Control wires leave a breaker's steel top through a 30 mm hole with a 35 mm grommet and turn at once into a corrugated conduit. Design the cover for that turn, 2,000 a year. From the hole's centre on the plate: the conduit arrives level from the left, its axis 24.5 mm up and its end at x -20; it is 35 mm over the ridges, 31 in the grooves, with ridges 10 mm apart and grooves 3.7 mm wide, the first centred 9 mm from its end, and must not pull out. Two 4 mm holes in the plate at x 23, y ±13 can be reached from below. Stay within 30 mm of the axis to front and rear, and clear of the breaker's front cover, whose lip, 1.5 mm thick, lies on the plate in front and ends 22.5 mm from the axis. It is in plain view, and must be flame-retardant.

A hood moulded in PC-ABS V0, open below, covers the turn and looks finished from outside. It is 44 mm wide and 47 high, with 2.5 mm walls. That leaves 39 mm inside, enough for the 35 mm grommet. The far end is rounded like a quarter ball, so the wires have room to bend and there is no corner to catch on.

The conduit enters through a 31 mm hole that fits its second groove, 19 mm from its end. Two slots of 9 x 2.5 mm in the side walls take a cable tie round the conduit just inside, which holds it against pulling. The tie needs a groove of its own: with the wall in the first groove, only one ridge would lie inside, and the tie would find nothing to grip. So the hood reaches out to x -40, 10 mm further than the first groove would ask. That groove now lies at the slots' middle, x -29, and takes a tie 3.6 mm wide.

Two posts stand over the plate's holes and take 3.5 mm tapping screws from below, so no screw shows. Their holes are open along one side, which makes the long core pins stronger. The walls lean 0.5 mm for release.

The model, in FreeCAD:

```python
"""Conduit elbow.

The solid's origin is on the plate, 12 mm to the right of the hole's centre.
The constants count from the breaker's own origin, where the hole's centre is at x 106, y 32, z 443.5.
"""

import math
import FreeCAD as App
import Part
from FreeCAD import Vector

SIDES = (-1, 1)
HEIGHT = 445
COVER_T = 1.5
TOP = HEIGHT - COVER_T
CONDUIT_ROOT = 31
CONDUIT_Y = 32
CONDUIT_Z = (477, 468)
ELBOW_X, ELBOW_W, ELBOW_H, ELBOW_WALL, ELBOW_LEAN = (66, 140), 44, 47, 2.5, 0.5  # the flat end sits in the conduit's second groove
ELBOW_MIDDLE = ELBOW_X[1] - ELBOW_W / 2
ELBOW_SLOT_AT, ELBOW_SLOT = (77, 469), (9, 2.5)  # for a tie in the conduit's first groove
ELBOW_SCREWS = [(129, CONDUIT_Y + s * 13) for s in SIDES]
X, Y, Z = Vector(1, 0, 0), Vector(0, 1, 0), Vector(0, 0, 1)


def line(a, b):
    return Part.LineSegment(a, b).toShape()


def arc(a, b, c):
    return Part.Arc(a, b, c).toShape()


def elbow_hood(inset):
    """An arch that ends in a quarter ball, over the middle of its round end."""
    r, high, straight = ELBOW_W / 2 - inset, ELBOW_H - inset, ELBOW_MIDDLE - ELBOW_X[0] - inset
    bend = r - 2
    lean = math.atan2(ELBOW_LEAN, high)
    cz = high - bend
    cy = r - (bend + cz * math.sin(lean)) / math.cos(lean)

    def on_bend(side, angle):
        return Vector(0, side * (cy + bend * math.cos(angle)), cz + bend * math.sin(angle))

    def flank(side):
        """One side of the arch, from the foot to the flat top."""
        start = on_bend(side, lean)
        middle = on_bend(side, (lean + math.pi / 2) / 2)
        return [line(Vector(0, side * r, 0), start), arc(start, middle, Vector(0, side * cy, high))]

    half = Part.Face(Part.Wire(flank(1) + [
        line(Vector(0, cy, high), Vector(0, 0, high)),
        line(Vector(0, 0, high), Vector(0, 0, 0)),
        line(Vector(0, 0, 0), Vector(0, r, 0)),
    ]))
    arch = Part.Face(Part.Wire(
        flank(1)
        + [line(Vector(0, cy, high), Vector(0, -cy, high))]
        + flank(-1)[::-1]
        + [line(Vector(0, -r, 0), Vector(0, r, 0))]
    ))
    ball = half.revolve(Vector(0, 0, 0), -Z, 180)
    hood = ball.fuse(arch.extrude(X * -straight)).removeSplitter()

    # the flat end leans inwards
    waste = Part.Face(Part.makePolygon([
        Vector(-straight - ELBOW_LEAN, -ELBOW_W, -high),
        Vector(-straight + 2 * ELBOW_LEAN, -ELBOW_W, 2 * high),
        Vector(-straight - 10, -ELBOW_W, 2 * high),
        Vector(-straight - 10, -ELBOW_W, -high),
        Vector(-straight - ELBOW_LEAN, -ELBOW_W, -high),
    ])).extrude(Y * (2 * ELBOW_W))
    hood = hood.cut(waste)
    rim = [e for e in hood.Edges if e.CenterOfMass.x < 1 - straight and e.CenterOfMass.z > 1]
    return hood.makeFillet(0.7 if inset else 2, rim)


def groove_section(z, inset):
    """A round screw hole with a slot towards -x, drawn in by the inset."""
    r, w, end = 1.5 - inset, 1 - inset, inset - 5
    corner_x = -math.sqrt(1.5 ** 2 - 1)
    turn = math.atan2(1, corner_x)

    def on_hole(angle):
        return Vector(r * math.cos(angle), r * math.sin(angle), z)

    def on_corner(side):
        angle = (turn - math.pi - math.pi / 2) / 2
        return Vector(corner_x + inset * math.cos(angle), side * (1 + inset * math.sin(angle)), z)

    low, high = Vector(corner_x, -w, z), Vector(corner_x, w, z)
    return Part.Wire([
        line(Vector(end, -w, z), low),
        arc(low, on_corner(-1), on_hole(-turn)),
        arc(on_hole(-turn), on_hole(0), on_hole(turn)),
        arc(on_hole(turn), on_corner(1), high),
        line(high, Vector(end, w, z)),
        line(Vector(end, w, z), Vector(end, -w, z)),
    ])


screws = [(x - ELBOW_MIDDLE, y - CONDUIT_Y) for x, y in ELBOW_SCREWS]

# open on one side, so that its core is strong
channel_h = ELBOW_H - 5
groove = Part.makeLoft([
    groove_section(0, 0.002),  # the inner corners start almost sharp
    groove_section(channel_h, channel_h * math.tan(math.radians(0.55))),
], True, True)
channel = Part.makeCone(3.3, 3.7, channel_h).cut(groove)

room = elbow_hood(ELBOW_WALL)
for x, y in screws:
    turn = App.Rotation(Z, math.degrees(math.atan2(y, x)))
    room = room.cut(channel.transformed(App.Placement(Vector(x, y, 0), turn).toMatrix()))

conduit_hole = Part.makeCylinder(
    CONDUIT_ROOT / 2, 10, Vector(ELBOW_X[0] - ELBOW_MIDDLE - 5, 0, CONDUIT_Z[1] - TOP), X)

# one slot through both sides
slot = Part.makeBox(ELBOW_SLOT[0], 2 * ELBOW_W, ELBOW_SLOT[1], Vector(
    ELBOW_SLOT_AT[0] - ELBOW_MIDDLE - ELBOW_SLOT[0] / 2,
    -ELBOW_W,
    ELBOW_SLOT_AT[1] - TOP - ELBOW_SLOT[1] / 2))
slot = slot.makeFillet(0.5, [e for e in slot.Edges if e.BoundBox.YLength > ELBOW_W])

result = elbow_hood(0).cut(room).cut(conduit_hole).cut(slot).removeSplitter()
Part.show(result)
```
